- Carries a servo motor's rear bearing and its resolver.
- Datum: the face on the housing; plus is rearward. Angles anticlockwise from the right, seen from the rear.
- Housing: 55 mm square, bore 48.4; M3 screws from the front at ±23.3; 2 mm pin, 4 mm proud, at R29, 232°. Sealed by a 45 x 1.5 O-ring.
- Bearing 10 x 22 x 6, from −22.5 to −16.5: must slide, pushed forward by a wave spring 2 mm high. 58 N radial, 40 N axial.
- A 13 mm spacer turns behind it.
- Resolver stator: 36.83 mm, front face at −8.5, turned for trimming. Three flat clamps hold its groove flank at +3.1, with M2 screws at R20.6, 5° and every 120°.
- Its 9.3 x 2.8 mm plug, on leads from the housing, is led back through at 65° before the stator is in.
- Cover: face at +5.5, 49.96 mm lip, 50 x 1 O-ring, M3 screws at R29, 38° and every 90°.
- A plug lies 16.3 mm off the axis back to −20.9.
- 3,000 a year.

The bearing lies deep in the motor and the resolver just behind it, so the shield is a plate with a stepped cone reaching forward. Die-casting in A380 forms the cone, and turning finishes the fits. Spigot and 22.02 mm bearing seat are cut in one chucking, which keeps the rotor central.

The nose is 28 mm across, and passes the neighbouring plug with about 2 mm to spare. Behind the bearing, a web with a 17 mm bore supports the spring and clears the spacer by 2 mm a side.

The resolver's pocket has 0.02 mm of play, so the stator turns for trimming yet stays central. The floor round it lies 0.5 mm below the outer ledge. Clamps therefore bridge from ledge to groove flank and press on both.

A slot, about 12 mm wide at its mouth, runs straight through beside the pocket. With 3° of draft it still passes the plug at its narrow end.

The model, in CadQuery:

```python
"""Rear shield. Origin: the middle of the face that bears on the housing."""

import math
import cadquery as cq

FRAME = 55
REAR_CHAMFER, REAR_BLEND_R = 2.8, 1.5  # the clipped corners of shield and cover
SHIELD_AT = 124.5
COVER_AT = 130
DRAFT, CORE_DRAFT = 1.5, 3  # of the plate's edge; of the cone's outside and the slot
LEAD_IN = 0.5
EDGE = 0.3  # a broken edge
SLIDE_FIT = 0.02  # the play of spigots and sliding seats
PITCH = {2: 0.4, 2.5: 0.45, 3: 0.5, 5: 0.8}
BODY_SCREW = 3
CLAMP_SCREW = 2
DRILL_POINT = 140
REAR_BORE_D = 48.4
SPIGOT_LENGTH = 5
GLAND_DEPTH = 1.2
GLAND_WIDTH = 2
GLAND_FROM = 1.5
REAR_BEARING, REAR_BEARING_AT = (10, 22, 6, 13.8), 102
REAR_BEARING_END = REAR_BEARING_AT + REAR_BEARING[2]
REAR_SEAT_D = REAR_BEARING[1] + SLIDE_FIT
WAVE_FITTED = 2
TIE_OFFSET = 23.3
DOWEL_D, DOWEL_PLAY = 2, 0.1  # ISO 2338 m6
SHIELD_DOWEL_R = 29
SHIELD_DOWEL_ANGLE = 232
RESOLVER_D = 36.83
RESOLVER_LENGTH = 16
RESOLVER_AT = 116
RESOLVER_GROOVE_WIDTH = 2
RESOLVER_RIM = 2.4
RESOLVER_END = RESOLVER_AT + RESOLVER_LENGTH
CLAMP_AT = RESOLVER_END - RESOLVER_RIM - RESOLVER_GROOVE_WIDTH
CLAMP_LEDGE_D, CLAMP_FLOOR_AT = 44.4, CLAMP_AT - 0.5  # each clamp bridges from the ledge to the groove's flank, clear of the floor
CLAMPS, CLAMP_ANGLE, CLAMP_SCREW_R, CLAMP_THREAD = 3, 5, 20.6, 4.3
SHIELD_THICK = COVER_AT - SHIELD_AT
NOSE_D, NOSE_AT, CONE_AT, TUBE_D, TUBE_ROOT_R = 28, 100, 108, 42, 0.8
SPRING_SEAT_AT = REAR_BEARING_END + WAVE_FITTED
RESOLVER_POCKET_D = RESOLVER_D + SLIDE_FIT
SHIELD_NECK_D, WEB_END_AT, CAVITY_D, CAVITY_MOUTH_D = 17, 113, 27, 33.5
RECESS_D = 50
REBATE_D = 52.7
REBATE_DEPTH = 0.8
LEAD_SLOT_ANGLE, LEAD_SLOT_WIDTH, LEAD_SLOT_FROM, LEAD_SLOT_TO, LEAD_SLOT_CORNER_R = 65, 12.5, 14.5, 22, 2
COVER_SCREW_R = 29
COVER_SCREW_ANGLE = 38


def tan(degrees):
    return math.tan(math.radians(degrees))


def polar(radius, degrees):
    return radius * math.cos(math.radians(degrees)), radius * math.sin(math.radians(degrees))


def ring_of(count, radius, first=0):
    return [polar(radius, first + 360 * k / count) for k in range(count)]


def corners(x, y):
    return [(x, y), (-x, y), (-x, -y), (x, -y)]


TIE_SCREWS = corners(TIE_OFFSET, TIE_OFFSET)
COVER_SCREWS = ring_of(4, COVER_SCREW_R, COVER_SCREW_ANGLE)
CLAMP_SCREWS = ring_of(CLAMPS, CLAMP_SCREW_R, CLAMP_ANGLE)
SHIELD_DOWEL = polar(SHIELD_DOWEL_R, SHIELD_DOWEL_ANGLE)


def turned(points):
    """A turned shape about Z, its half section through (radius, z) corners."""
    return cq.Workplane("XZ").polyline(points).close().revolve(360, (0, 0, 0), (0, 1, 0))


def tap_drill(thread):
    return thread - PITCH[thread]


def drill_depth(thread, depth):
    """How deep the tap drill goes at its full diameter, for a blind thread of that depth."""
    return depth + 2 * PITCH[thread]


def point_length(diameter):
    return diameter / 2 / tan(DRILL_POINT / 2)


def tapped_hole(thread, depth):
    """A blind tapped hole from z = 0 downward."""
    core, floor = tap_drill(thread), -drill_depth(thread, depth)
    return turned([(0, 0), (thread / 2, 0), (thread / 2, -depth), (core / 2, -depth), (core / 2, floor), (0, floor - point_length(core))])


def rear_outline():
    return (
        cq.Sketch()
        .rect(FRAME, FRAME)
        .vertices()
        .chamfer(REAR_CHAMFER)
        .reset()
        .vertices()
        .fillet(REAR_BLEND_R)
        .reset()
    )


def frame_plate(figure, widest_at, thickness):
    """A die-cast plate that narrows with its draft; the sign of the thickness gives its side."""
    return cq.Workplane("XY", origin=(0, 0, widest_at)).placeSketch(figure).extrude(thickness, taper=DRAFT)


def spigot(bore, face, way):
    """(radius, z) from the face that bears on the housing, over the O-ring's groove, to the spigot's end."""
    r, gland = (bore - SLIDE_FIT) / 2, bore / 2 - GLAND_DEPTH
    steps = [(r, 0), (r, GLAND_FROM), (gland, GLAND_FROM), (gland, GLAND_FROM + GLAND_WIDTH), (r, GLAND_FROM + GLAND_WIDTH),
             (r, SPIGOT_LENGTH - LEAD_IN), (r - LEAD_IN, SPIGOT_LENGTH)]
    return [(radius, face + way * z) for radius, z in steps]


def shield_cone():
    """(radius, z) along the shield's cast outside, from its nose to the spigot."""
    spigot_end = -SPIGOT_LENGTH
    cone_from, cone_to = CONE_AT - SHIELD_AT, RESOLVER_AT - SHIELD_AT
    return [(NOSE_D / 2, NOSE_AT - SHIELD_AT), (NOSE_D / 2 + (CONE_AT - NOSE_AT) * tan(CORE_DRAFT), cone_from),
            (TUBE_D / 2 - (spigot_end - cone_to) * tan(CORE_DRAFT), cone_to), (TUBE_D / 2, spigot_end)]


def shield_lead_slot():
    """The cored way beside the resolver's pocket. It runs straight through the cone, and passes the resolver's plug before the resolver is in."""
    figure = (
        cq.Sketch()
        .rect(LEAD_SLOT_TO - LEAD_SLOT_FROM, LEAD_SLOT_WIDTH)
        .vertices()
        .fillet(LEAD_SLOT_CORNER_R)
        .reset()
    )
    return (
        cq.Workplane("XY", origin=((LEAD_SLOT_FROM + LEAD_SLOT_TO) / 2, 0, SHIELD_THICK + 1))
        .placeSketch(figure)
        .extrude(CONE_AT - COVER_AT - 1, taper=CORE_DRAFT)
        .rotate((0, 0, 0), (0, 0, 1), LEAD_SLOT_ANGLE)
    )


nose, spring, web, shoulder, floor, ledge = (station - SHIELD_AT for station in (NOSE_AT, SPRING_SEAT_AT, WEB_END_AT, RESOLVER_AT, CLAMP_FLOOR_AT, CLAMP_AT))
seat, neck, pocket, recess = REAR_SEAT_D / 2, SHIELD_NECK_D / 2, RESOLVER_POCKET_D / 2, RECESS_D / 2

body = (
    turned([(0, 0), *spigot(REAR_BORE_D, 0, -1), *shield_cone()[::-1], (0, nose)])
    .edges("%CIRCLE")
    .filter(lambda e: abs(e.radius() - TUBE_D / 2) < 1e-3)
    .fillet(TUBE_ROOT_R)
)
cavity = turned([(0, nose), (seat + LEAD_IN, nose), (seat, nose + LEAD_IN), (seat, spring), (neck, spring),
                 (neck, web), (CAVITY_D / 2, web), (CAVITY_MOUTH_D / 2, shoulder), (pocket, shoulder),
                 (pocket, floor - EDGE), (pocket + EDGE, floor), (CLAMP_LEDGE_D / 2, floor), (CLAMP_LEDGE_D / 2, ledge), (recess, ledge),
                 (recess, SHIELD_THICK - REBATE_DEPTH), (REBATE_D / 2, SHIELD_THICK - REBATE_DEPTH), (REBATE_D / 2, SHIELD_THICK), (0, SHIELD_THICK)])
screw_holes = cq.Workplane("XY").pushPoints(TIE_SCREWS + COVER_SCREWS).circle(BODY_SCREW / 2).extrude(SHIELD_THICK)
dowel_hole = cq.Workplane("XY").pushPoints([SHIELD_DOWEL]).circle((DOWEL_D + DOWEL_PLAY) / 2).extrude(SHIELD_THICK)

shield = (
    frame_plate(rear_outline(), SHIELD_THICK, -SHIELD_THICK)
    .union(body)
    .cut(cavity)
    .cut(shield_lead_slot())
    .cut(screw_holes)
    .cut(dowel_hole)
)
for x, y in CLAMP_SCREWS:
    shield = shield.cut(tapped_hole(CLAMP_SCREW, CLAMP_THREAD).translate((x, y, floor)))

result = shield
```
